If a robot's lift runs past its lower end, the carriage lands on two polyurethane buffers. Each buffer needs a support on the front of the column, whose wall is only 6 mm thick.

The buffer has a 50 mm base and an M10 stud 12 mm long. It stands upright with its axis 61 mm out from the wall. One buffer may push down with 12 kN.

Measured from the buffer's seat, there are 120 mm free downward. Folding bellows pass 93 mm out from the wall. The support must not dent the wall. It sits behind the bellows, out of the dust. Yearly need: 300.

The blow is 12 kN at 61 mm, a moment of 732 N·m that has to enter a thin wall. A plain shelf 25 mm thick and 40 mm wide would see 732,000 / (40 × 25² / 6) = 176 MPa at its root and would press the whole couple into a 25 mm strip of wall.

So the block is a gusset. It is 90 mm deep on top, so the buffer's base is supported over its whole depth and overhangs only 5 mm at each side. The nose is 25 mm thick. A 45° underside gives it a foot 115 mm high on the wall. The stress at the foot falls to 8 MPa, and the couple is spread over more than four times the height.

It is S235 flat bar, 90 × 40 mm, with one square cut and one mitre, then welded on. The M10 thread is 15 mm deep, 3 mm more than the stud, so the buffer seats on its base.

The part in FreeCAD (millimetres):

```python
"""Buffer block. A gusset, whose long foot spreads the blow over the column's wall.
Y is up from the buffer's seat, and Z runs out from the wall."""

import math
import FreeCAD as App
import Part
from FreeCAD import Vector

PITCH = {4: 0.7, 5: 0.8, 6: 1.0, 8: 1.25, 10: 1.5, 12: 1.75, 16: 2.0, 20: 2.5}
LIFT_BUFFER = {"m": 10, "stud": 12}
BUFFER_BLOCK = {"w": 40, "h": 90, "toe": 25, "slope": 45}
BUFFER_OUT = 61


def holes(shape, points, normal, d, depth):
    """Holes into the face with that outward normal; at a screw's own diameter they are threads."""
    for point in points:
        shape = shape.cut(Part.makeCylinder(d / 2, depth, point, -normal))
    return shape


def tapped(shape, points, normal, m, depth):
    """Blind threads, drilled three pitches deeper."""
    shape = holes(shape, points, normal, m, depth)
    return holes(shape, points, normal, tap_drill(m), depth + 3 * PITCH[m])


def tap_drill(m):
    return round(m - PITCH[m] + 0.01, 1)


BUFFER_FOOT = BUFFER_BLOCK["toe"] + BUFFER_BLOCK["h"] * math.tan(math.radians(BUFFER_BLOCK["slope"]))

s = BUFFER_BLOCK
x = -s["w"] / 2
profile = Part.makePolygon([
    Vector(x, 0, 0),
    Vector(x, 0, s["h"]),
    Vector(x, -s["toe"], s["h"]),
    Vector(x, -BUFFER_FOOT, 0),
    Vector(x, 0, 0),
])
block = Part.Face(profile).extrude(Vector(s["w"], 0, 0))
block = tapped(block, [Vector(0, 0, BUFFER_OUT)], Vector(0, 1, 0), LIFT_BUFFER["m"], LIFT_BUFFER["stud"] + 3)

result = block
Part.show(result)
```
